- Carries the lever of a hand pump on top of a steel valve block. Datum: the plunger's axis and the block's top face.
- Lever pivot: 9.9 mm pin, 98 mm up and 30 mm behind the axis.
- Stop pin, also 9.9 mm: 90.8 mm up and 55 mm behind. It ends the lever's swing both ways.
- The lever's two cheeks straddle the post, 30 mm apart inside.
- The pump barrel is screwed into the block on the axis. Its hexagon sweeps a radius of 28.9 mm when turned and is 30 mm high; above that it is 48 mm in diameter, up to 65 mm.
- The block's top ends 74 mm behind the axis.
- Loads: 5.5 kN upward at the pivot when pumping; 225 Nm when the operator leans on a stop.
- 500 a year.

Both pins sit in one flat piece, so their distance doesn't depend on welding. It is laser cut from 25 mm S355, which leaves 2.5 mm to each cheek, and the two 10 mm holes are reamed.

The foot starts 34 mm behind the plunger's axis, 5 mm clear of the barrel's turning hexagon, and is 34 mm long. Above the barrel the front edge leans forward to reach the pivot, where a 12 mm radius leaves 7 mm of steel round the hole.

Leaning on a stop is the harder case. It puts 225 Nm on a section of 25 x 34 mm, or 47 MPa. Pumping pulls up 21 mm in front of the foot's middle and gives about 30 MPa. The stop pin sees 225 Nm / 26 mm = 8.7 kN, which is 35 MPa of bearing pressure. The post is welded to the block and blackened with it.

The model, in OpenSCAD:

```openscad
/*
Pivot post.

X runs back from the lever's pivot, which is 30 mm behind the plunger's axis, and Y up from the block's top face.
PIVOT_Z and STOP_Z are heights above the middle of the block.
*/

$fn = 96;

BLOCK_H = 48;
TOP = BLOCK_H / 2;
PIVOT_Z = 122;
SWING = 32;
PIVOT_D = 10;
PIVOT_T = 25;
STOP_R = 26;
HALF_SWING = SWING / 2;
// the lever's stop pin, behind the pivot
STOP_Y = STOP_R * cos(HALF_SWING);
STOP_Z = PIVOT_Z - STOP_R * sin(HALF_SWING);
PIVOT_HOLES = [[0, PIVOT_Z - TOP], [STOP_Y, STOP_Z - TOP]];

eye = PIVOT_Z - TOP;

module post() {
    linear_extrude(PIVOT_T, center = true)
        difference() {
            polygon(concat(
                [[4, eye - 30], [4, 0], [38, 0], [38, eye], [26, eye + 12]],
                [for (a = [90 : 360 / $fn : 180]) [12 * cos(a), eye + 12 * sin(a)]]
            ));
            for (p = PIVOT_HOLES)
                translate(p) circle(d = PIVOT_D);
        }
}

post();
```
